- Cross wall in a drone's pod, between the avionics and the fuel tank, close behind the front wing bolts.
- Datum: x from the centre line, z from the ground.
- Inside the pod: floor z = 318; 347 wide at the seam, z = 580; 343 wide at z = 644.
- The wing's underside passes at z = 647.6. A 5 mm sponge strip between must be squeezed by a quarter or more.
- Two 5 x 26 bars pass upright at x = ±158.5, z = 612. Each may lift with 1700 N at 3 g, as the packs and payload ahead put about 115 kg on this wall.
- A 6 mm rim passes at z = 574 to 580, outside x = ±149.
- 6 mm floors end here with 30 mm tenons: z = 363, x = ±25 and ±70; z = 530, x = ±100, where the floor is a tray that slides out forward. Two 6 x 14 tenons: x = ±86, z = 347. Two 12 mm square bars: x = ±116, z = 372.
- A cable grommet for a 20 mm hole: x = -104, z = 620.
- Separate sheet shuts any large openings. 60 a year.

The upright bars decide the material. Each bears on the wall with its 5 mm edge: in 6 mm plywood, 1700 N over 30 mm² is 57 MPa, and birch ply crushes at about 32. In 4 mm aluminium it is 85 MPa, which 6061 carries easily. So this is a flat 4 mm plate, laser-cut, with every slot cut in the same pass.

Its edge follows the pod's inside with a thin glue gap. The top is straight at z = 644, which leaves 3.6 mm for the 5 mm sponge, a squeeze of over a quarter.

Two large windows save weight: 270 x 124 mm below and 200 x 84 above. The band between them is 34 mm high and holds the slots for the upper floor. The upper window sits 25 mm off centre, which leaves 19 mm of plate beside the cable hole. Tenon slots have 0.1 mm a side: glue for the fixed floors, play for the tray.

CAD program (FreeCAD, mm):

```python
"""Wing frame, drawn flat: x points to the pod's left, y is the height over the ground (z in the brief), and the plate lies evenly about z = 0."""

import math
import FreeCAD as App
import Part
from FreeCAD import Vector

BOND = 0.1
WIDE_BOND = 0.19
TUB_WALL = 2.3
SIDE_WALL = 1.85
DRAFT = math.tan(math.radians(1.5))
SEAM_Y, SEAM_Z, SEAM_RISE = -238, 566, 4
POD = App.Placement(Vector(0, SEAM_Y, SEAM_Z), App.Rotation(Vector(1, 0, 0), SEAM_RISE))
POD_NOSE = -780
POD_TAIL = 880
BELLY_Z = 316
POD_ROWS = [  # y, half width, belly and crown above the ground, fullness below and above the seam
    (POD_NOSE, 0, 511.6, 511.6, 2.6, 2.2),
    (-768, 37, 420, 536, 2.8, 2.2),
    (-730, 74, 372, 584, 3, 2.3),
    (-650, 114, 340, 646, 3.2, 2.4),
    (-520, 149, 324, 688, 3.5, 2.8),
    (-340, 170, 318, 708, 3.8, 3.2),
    (-160, 176, BELLY_Z, 714, 4, 3.8),
    (0, 176, BELLY_Z, 720, 4, 4.2),
    (220, 176, BELLY_Z, 733, 4, 4.2),
    (400, 176, BELLY_Z, 721, 4, 4.2),
    (580, 173, BELLY_Z, 698, 4, 4),
    (740, 157, 380, 677, 3.3, 3.2),
    (POD_TAIL, 114, 500, 650, 2.6, 2.6),
]
PAYLOAD_SCREWS = (232, 100)
PAYLOAD_BAR = 12
PLY = 6
FIREWALL = 9
TENON = 30
FRAME_Y, FRAME_THICK = (-835, -324, -37, 355.5), (PLY, PLY, 4, FIREWALL)  # nose frame, bow frame, aluminium wing frame, firewall
WALL_TOPS = {2: 644, 3: 664.5}
FLOOR_Z = 363
TRAY_Z = 530
RIM_INSIDE = 149
FLOOR_TENONS = (25, 70, 25)
TRAY_TENON = 100
BEARER_X, BEARER, BEARER_TENON = ((0,), (), (86, -86)), 26, 14  # under the floors of packs and tank
LONGERON_X = 158.5
LONGERON_Z = 32
LONGERON_SIZE = (26, 5)
FRAME_WAY_AT = (-104, 620)
CABLE_WAY = 20


def faired(rows, nose=False):
    """A smooth curve through rows (station, values...) that never overshoots them, and runs on straight; with nose it starts round."""
    along = (lambda s: math.sqrt(max(s - rows[0][0], 0))) if nose else (lambda s: s)
    at = [along(row[0]) for row in rows]
    rates = [[(v - u) / (t - s) for u, v in zip(a[1:], b[1:])] for a, b, s, t in zip(rows, rows[1:], at, at[1:])]
    slopes = [rates[0], *([2 * p * q / (p + q) if p * q > 0 else 0 for p, q in zip(a, b)] for a, b in zip(rates, rates[1:])), rates[-1]]

    def values(station):
        k = min(max(sum(s <= along(station) for s in at) - 1, 0), len(rows) - 2)
        h = at[k + 1] - at[k]
        t, past = min((along(station) - at[k]) / h, 1), max(along(station) - at[-1], 0)
        return [(1 + 2 * t) * (1 - t) ** 2 * a + t * (1 - t) ** 2 * h * p + t * t * (3 - 2 * t) * b + (t * t * (t - 1) * h + past) * q
                for a, b, p, q in zip(rows[k][1:], rows[k + 1][1:], slopes[k], slopes[k + 1])]

    return values


def stations(start, end, step):
    """Even stations."""
    count = max(round((end - start) / step), 1)
    return [start + (end - start) * k / count for k in range(count + 1)]


def normals(rings, i):
    """Outward unit normals along ring i."""
    ring, before, after = rings[i], rings[max(i - 1, 0)], rings[min(i + 1, len(rings) - 1)]
    last = len(ring) - 1
    spans = [(max(j - 1, 0), min(j + 1, last)) for j in range(len(ring))]
    ways = []
    for (a, b), p, q in zip(spans, before, after):
        way = (ring[b] - ring[a]).cross(q - p)
        way.normalize()
        ways.append(way)
    sign = math.copysign(1, ways[last // 2].dot(ring[last // 2] - (ring[0] + ring[last]) * 0.5))
    return [way * sign for way in ways]


def inset(rings, depth):
    return [[p - n * depth for p, n in zip(ring, normals(rings, i))] for i, ring in enumerate(rings)]


def sliced(rings, y):
    """The line, in x and z, in which the plane of a frame at y cuts the body."""
    ring = []
    for line in zip(*rings):
        off = [p.y - y for p in line]
        k = min(range(len(line) - 1), key=lambda i: (off[i] * off[i + 1] > 0, abs(off[i] + off[i + 1])))
        p = line[k] + (line[k + 1] - line[k]) * (off[k] / (off[k] - off[k + 1]))
        ring.append((p.x, p.z))
    return ring


def outline(points, thickness):
    """A plate inside a smooth line that is closed straight."""
    points = [Vector(x, z, -thickness / 2) for x, z in points]
    curve = Part.BSplineCurve()
    curve.interpolate(points)
    wire = Part.Wire([curve.toShape(), Part.LineSegment(points[-1], points[0]).toShape()])
    return Part.Face(wire).extrude(Vector(0, 0, thickness))


def block(x, y, wide, high, thick):
    """A box centred on (x, y, 0)."""
    return Part.makeBox(wide, high, thick, Vector(x - wide / 2, y - high / 2, -thick / 2))


def rounded_block(x, y, wide, high, thick, radius):
    box = block(x, y, wide, high, thick)
    return box.makeFillet(radius, [e for e in box.Edges if abs(e.Vertexes[0].Z - e.Vertexes[-1].Z) > thick / 2])


def polar(radius, angle):
    return radius * math.cos(math.radians(angle)), radius * math.sin(math.radians(angle))


pod_row = faired(POD_ROWS, nose=True)


def seam_z(y):
    """Height of the seam over the ground at y."""
    return SEAM_Z + (y - SEAM_Y) * math.tan(math.radians(SEAM_RISE))


def pod_point(y, angle, side):
    """On the pod at station y, angle degrees round from the left seam: over the top (side 1) or under the belly (-1)."""
    half, belly, crown, below, above = pod_row(y)
    seam = SEAM_Z + y * math.sin(math.radians(SEAM_RISE))
    high = ((crown if side > 0 else belly) - seam) / math.cos(math.radians(SEAM_RISE)) - side * BOND
    full = above if side > 0 else below
    c, s = polar(1, angle)
    r = (abs(c) ** full + abs(s) ** full) ** (-1 / full)
    return Vector(r * c * (half - DRAFT * abs(high) * r * s), y, side * BOND + high * r * s)


def pod_rings(ys, side):
    return [[pod_point(y, 180 * k / 28, side) for k in range(29)] for y in ys]


def pod_inside(y, thickness, side, depth):
    """The line, in x and z, that lies depth under the skin all through a frame's thickness."""
    rings = inset(pod_rings(stations(y - SEAM_Y - thickness / 2 - 30, y - SEAM_Y + thickness / 2 + 30, 5), side), depth)
    rings = [[POD.multVec(p) for p in ring] for ring in rings]
    front, back = (sliced(rings, y + s * thickness / 2) for s in (-1, 1))
    line = []
    for j, (p, q) in enumerate(zip(front, back)):
        a, b = front[max(j - 1, 0)], front[min(j + 1, len(front) - 1)]
        line.append(q if side * ((q[0] - p[0]) * (b[1] - a[1]) - (q[1] - p[1]) * (b[0] - a[0])) < 0 else p)
    return line


BEARER_Z = FLOOR_Z - PLY / 2 - BEARER / 2
index = 2
top = WALL_TOPS[index]
windows = [(0, 450, 270, 124), (25, 588, 200, 84)]
holes = [(*FRAME_WAY_AT, CABLE_WAY)]

y, thickness = FRAME_Y[index], FRAME_THICK[index]
through = 2 * thickness
least = 0.73 * thickness  # the narrowest slot that the laser cuts
rim_low, mortise = seam_z(y - thickness / 2) - PLY - 0.4, max(PLY + 2 * BOND, least)
rim_high, bar = seam_z(y + thickness / 2) + 0.3, seam_z(y) + LONGERON_Z / math.cos(math.radians(SEAM_RISE))
rim_middle = (rim_low + rim_high) / 2
floors = (index - 1, index)
mortises = [(s * FLOOR_TENONS[k], FLOOR_Z) for k in floors for s in (-1, 1)] + [(s * TRAY_TENON, TRAY_Z) for s in (-1, 1)]

lower = outline(pod_inside(y, thickness, -1, TUB_WALL + BOND), thickness)
lower = lower.cut(block(0, (rim_low + 700) / 2, 400, 700 - rim_low, through))
upper = outline(pod_inside(y, thickness, 1, SIDE_WALL + WIDE_BOND), thickness)
bridge = block(0, rim_middle, 2 * (RIM_INSIDE - BOND), 2 * PLY, thickness)
frame = lower.multiFuse([upper, bridge]).removeSplitter()

cuts = [block(0, top + 100, 400, 200, through)]
slot = max(LONGERON_SIZE[1] + 2 * BOND, least)
for s in (-1, 1):
    cuts.append(block(s * (RIM_INSIDE - BOND + 25), rim_middle, 50, rim_high - rim_low, through))
    cuts.append(block(s * (LONGERON_X - LONGERON_SIZE[1] / 2 - BOND + slot / 2), bar, slot, LONGERON_SIZE[0] + 1, through))
    cuts.append(block(s * PAYLOAD_SCREWS[0] / 2, FLOOR_Z + (PLY + PAYLOAD_BAR) / 2, PAYLOAD_BAR + 2 * BOND, PAYLOAD_BAR + 2 * BOND, through))
for x, z in mortises:
    cuts.append(block(x, z, TENON + 2 * BOND, mortise, through))
for k in floors:
    for x in BEARER_X[k]:
        cuts.append(block(x, BEARER_Z, mortise, BEARER_TENON + 2 * BOND, through))
for x, z, wide, high in windows:
    cuts.append(rounded_block(x, z, wide, high, through, min(wide, high) / 4))
for x, z, d in holes:
    cuts.append(Part.makeCylinder(d / 2, through, Vector(x, z, -through / 2)))

result = frame.cut(cuts).removeSplitter()
Part.show(result)
```
